This fixed cover closes the top of a linear robot, and the moving carriage passes round it. Heights are from the robot's base, x from the far end of the robot's frame, in mm.
- It rests at z 74 on two supports, x 0–15 and x 1,067–1,082, held by M4 screws at x 7.5 and 1,074.5, y ±24.5. Their 6 mm shoulders press on it.
- Fixed walls stand at x 0 and 1,082.
- The carriage's opening has its roof at z 78 out to y ±36.5, falling straight to 71 at y ±63.5. Its floor is at z 71 to y ±38, 57.5 from there to ±50, then 64.5.
- A turning screw below reaches z 44.5; the cover must never touch it.
- People lean on the middle with 100 N.
- It must be earthed through the support at x 1,067–1,082.
- 1,500 a year.

Leaning decides the section. The cover spans 1,067 mm between its screws. A plain 2 mm sheet shape would bow about 35 mm under 100 N and reach the screw, which is 29.5 mm below.

I therefore extrude it in 6063-T6 with two T ribs at y ±44, reaching down to z 60.5 where the carriage's opening is deepest. They bring the bow to about 6 mm, with 51 MPa at the rib's foot, and the sag under its own weight to about 0.3 mm.

That clears the screw but not the carriage, whose floor is only 3 mm below the cover. Leaned on beside the carriage with more than about 45 N, the cover would come down on that floor and rub, metal on metal. So I ask the carriage's designer for a self-adhesive strip of UHMW polyethylene, 8 mm wide and 0.5 mm thick, along the whole length of its floor under each rib. The carriage doesn't have these strips yet, and must get them before it is made. The ribs' 6 mm feet come down on these strips from about 35 N, and slide there. The crown dips only about 0.25 mm between the ribs under 100 N, so it stays off the metal. With nobody leaning, the ribs hang about 2.2 mm clear of the strips.

The crown is flat for 73 mm and the flanks fall 6.5 mm, parallel to the opening's roof and 2 mm below it. The length of 1,081 mm leaves 0.5 mm at each end for sawing tolerance. The screw holes are 4.8 mm, so that the cover can settle on both supports, yet small enough for the 6 mm shoulders to bear on metal. Anodising is masked at the earthing seat.

CAD program (CadQuery, mm):

```python
"""Top cover. x starts at the cover's own far end, which lies at x 0.5 on the robot; z is the height above the robot's base."""

import cadquery as cq


def both_sides(half):
    """A symmetric outline from its right half, listed from the bottom up."""
    return [*half, *mirrored(half)]


def mirrored(corners):
    return [(-y, z, r) for y, z, r in reversed(corners)]


SIDES = (-1, 1)
COARSE_M4 = 4.8  # lets the cover settle on its two supports
STROKE = 850
LENGTH = STROKE + 255
CAP_T, HOOD_L = 4, 15
FRAME_L = LENGTH - 2 * CAP_T
COVER_PLAY, COVER_T, COVER_Z, CROWN_Y = 0.5, 2, 76, 36.5
COVER_L = FRAME_L - HOOD_L - 2 * COVER_PLAY
COVER_EDGE_Y, COVER_EDGE_Z = 61.5, 69.5
COVER_SEAT_Z = COVER_Z - COVER_T
RIB_Y, RIB_Z, RIB_FOOT_W, RIB_FOOT_T = 44, 60.5, 6, 2.5  # two T ribs carry it over its free span
FLANK = (COVER_Z - COVER_EDGE_Z) / (COVER_EDGE_Y - CROWN_Y)


def under_flank(y):
    return y, COVER_SEAT_Z - (y - CROWN_Y) * FLANK, 0.5


def rib_side(side):
    web, foot = RIB_Y + side * COVER_T / 2, RIB_Y + side * RIB_FOOT_W / 2
    return [under_flank(web), (web, RIB_Z + RIB_FOOT_T, 0.5), (foot, RIB_Z + RIB_FOOT_T, 0.8), (foot, RIB_Z, 0.8)][::-side]


COVER_OUTLINE = both_sides([
    (CROWN_Y, COVER_SEAT_Z, 2), *rib_side(-1), *rib_side(1), under_flank(COVER_EDGE_Y), (COVER_EDGE_Y, COVER_EDGE_Z, 1), (CROWN_Y, COVER_Z, 3)])
COVER_SCREW_END, COVER_SCREW_Y = 7.5, 24.5
COVER_SCREWS = [(x, s * COVER_SCREW_Y) for x in (COVER_SCREW_END, FRAME_L - HOOD_L - COVER_SCREW_END) for s in SIDES]


def outline(corners):
    shape = cq.Sketch().face(cq.Wire.makePolygon([cq.Vector(u, v, 0) for u, v, r in corners], close=True))
    for u, v, radius in corners:
        shape = shape.reset().vertices(cq.selectors.NearestToPointSelector((u, v, 0))).fillet(radius)
    return shape.reset()


def shifted(points, dx):
    return [(x + dx, y) for x, y in points]


cover = cq.Workplane("YZ").placeSketch(outline(COVER_OUTLINE)).extrude(COVER_L)
cover = (
    cover.copyWorkplane(cq.Workplane("XY", origin=(0, 0, COVER_Z)))
    .pushPoints(shifted(COVER_SCREWS, -COVER_PLAY))
    .hole(COARSE_M4, COVER_T)
)

result = cover
```
